A toothed belt, 5 mm pitch with round teeth and 9 mm wide, drives the wrist tilt of a welding robot from a flanged 24-tooth motor pulley, and this pulley must slow it by 4 to 3. It mounts on a reducer's hollow input hub, 34 mm outside and 21 mm inside, with six M3 threads 4.5 mm deep on a 27.5 mm circle. The hub turns at up to 2,250 rpm with 1.1 N m at peak, before losses, inside a closed housing, the belt has to slide on sideways once the pulley is fixed, and the yearly need is 1,200.

Four to three from 24 teeth gives 32 teeth, 49.8 mm over the tips. At the 25.5 mm pitch radius the peak belt pull is only 1.1 / 0.0255, about 43 N before losses, so aluminium is strong enough and keeps the fast side light. The blank is turned from 6061 and the grooves are then milled.

It has no flanges. The motor pulley already guides the belt, and a flange here would stop it sliding on. The rim is 12 mm wide for the 9 mm belt.

A 3.5 mm deep recess centres the pulley on the hub, and the 21 mm bore keeps the hub's passage open. The remaining 8.5 mm of metal has six 3.4 mm screw holes. A 12 mm screw then reaches 3.5 mm into the thread without bottoming.

The part in build123d (millimetres):

```python
"""Bend pulley."""

import math
from functools import cache
from types import SimpleNamespace as Sizes
from build123d import *

def top(x, y, z):
    return Plane((x, y, z), (1, 0, 0), (0, 0, 1))


def under(x, y, z):
    return Plane((x, y, z), (1, 0, 0), (0, 0, -1))


def ring(plane, pcd, count, start=0):
    """The mouths of a circle of holes."""
    return [plane.location * Rot(0, 0, start + 360 * k / count) * Pos(pcd / 2, 0, 0) for k in range(count)]


def polar(radius, angle):
    return radius * math.cos(math.radians(angle)), radius * math.sin(math.radians(angle))


STOCK = 3  # the shape that cuts a bore starts 1 more than this outside the face
LEAD = 0.5  # lead-in chamfer of bores and spigots
PILOT_PLAY = 0.03
CLEAR = {3: 3.4, 4: 4.5, 5: 5.5, 6: 6.6, 8: 9, 10: 11, 16: 18}
BEND_WAVE = Sizes(flange=(95, 8), pcd=84, count=12, screw=3, body=74, depth=25.5, out=(62, 19), out_pcd=46, out_count=8, out_screw=4, thread=6, shaft=26, bore=21,
                  hub=34, hub_pcd=27.5, end=31.5, ratio=50)
INPUT_SCREWS = 6
BELT_PITCH = 5
BELT_LAND = 0.57
BIG_TEETH = 32
TOOTH_GAP = Sizes(deep=2.2, root=1.6, flank=6, corner=0.5)  # the pulleys' HTD 5M groove: depth, radius of the floor, angle of the sides, radius at the rim
WHEEL_WIDE, WHEEL_PILOT = 12, 3.5  # the driven pulleys have no outer flange, so their belts slip on from the side


def pitch_radius(teeth):
    return teeth * BELT_PITCH / (2 * math.pi)


def outline(points):
    """A face with corners (u, v), or (u, v, radius) where they are rounded."""
    with BuildSketch() as shape:
        Polygon(*[p[:2] for p in points], align=None)
        for u, v, radius in (p for p in points if len(p) > 2):
            fillet(shape.vertices().sort_by_distance((u, v, 0))[0], radius)
    return shape.sketch


def turned(points, plane=Plane.XY):
    """The outline (radius, height) revolved about the plane's normal."""
    with BuildPart() as part:
        revolve(Plane.XZ * outline(points), Axis.Z)
    return plane.location * part.part


def rod(plane, d, low, high):
    """A cylinder on the plane's normal."""
    return Solid.make_cylinder(d / 2, high - low, (Plane(plane) if isinstance(plane, Location) else plane).offset(low))


def bore(plane, d, depth, above=STOCK + 1):
    """What a machined bore with a lead-in takes away below the plane."""
    return turned([(0, above), (d / 2 + LEAD, above), (d / 2 + LEAD, 0), (d / 2, -LEAD), (d / 2, -depth), (0, -depth)], plane)


def drilled(holes, d, depth, above=0):
    return [rod(hole, d, -depth, above) for hole in holes]


def cut(*tools):
    """Takes solids, or lists of them, from the part that is being built."""
    add([solid for tool in tools for solid in (tool if isinstance(tool, list) else [tool])], mode=Mode.SUBTRACT)


def tip_radius(teeth):
    return pitch_radius(teeth) - BELT_LAND


def groove_side(teeth, cutter=0):
    """One side of a groove on +x: its floor, both ends of its flank, and where its corner meets the rim; with a cutter's radius, the same for that cutter's centre."""
    gap, tip = TOOTH_GAP, tip_radius(teeth)
    along, into, middle = Vector(polar(1, gap.flank)), Vector(polar(1, gap.flank + 90)), Vector(tip - gap.deep + gap.root, 0)
    start = middle + into * (gap.root + gap.corner)
    corner = start + along * (math.sqrt((tip - gap.corner) ** 2 - start.dot(into) ** 2) - start.dot(along))
    return middle - (gap.root - cutter, 0), middle + into * (gap.root - cutter), corner - into * (gap.corner + cutter), corner.normalized() * (tip + cutter)


@cache
def toothed(teeth):
    """An HTD 5M pulley's outline, with a groove on +x."""
    side = groove_side(teeth)
    grooves = [[[Vector(p.X, s * p.Y).rotate(Axis.Z, 360 * k / teeth) for p in side] for s in (-1, 1)] for k in range(teeth)]
    with BuildSketch() as shape:
        with BuildLine():
            for (before, after), (following, _) in zip(grooves, grooves[1:] + grooves[:1]):
                RadiusArc(before[3], before[2], -TOOTH_GAP.corner)
                Line(before[2], before[1])
                ThreePointArc(before[1], before[0], after[1])
                Line(after[1], after[2])
                RadiusArc(after[2], after[3], -TOOTH_GAP.corner)
                RadiusArc(after[3], following[3], -tip_radius(teeth))
        make_face()
    return shape.sketch


def wheel_holes(w, height):
    return ring(top(0, 0, height), w.hub_pcd, INPUT_SCREWS)


w = BEND_WAVE

with BuildPart() as pulley:
    extrude(toothed(BIG_TEETH), WHEEL_WIDE)
    cut(bore(under(0, 0, 0), w.hub + PILOT_PLAY, WHEEL_PILOT), rod(Plane.XY, w.bore, 0, WHEEL_WIDE))
    cut(drilled(wheel_holes(w, WHEEL_WIDE), CLEAR[3], WHEEL_WIDE - WHEEL_PILOT))

result = pulley.part
```
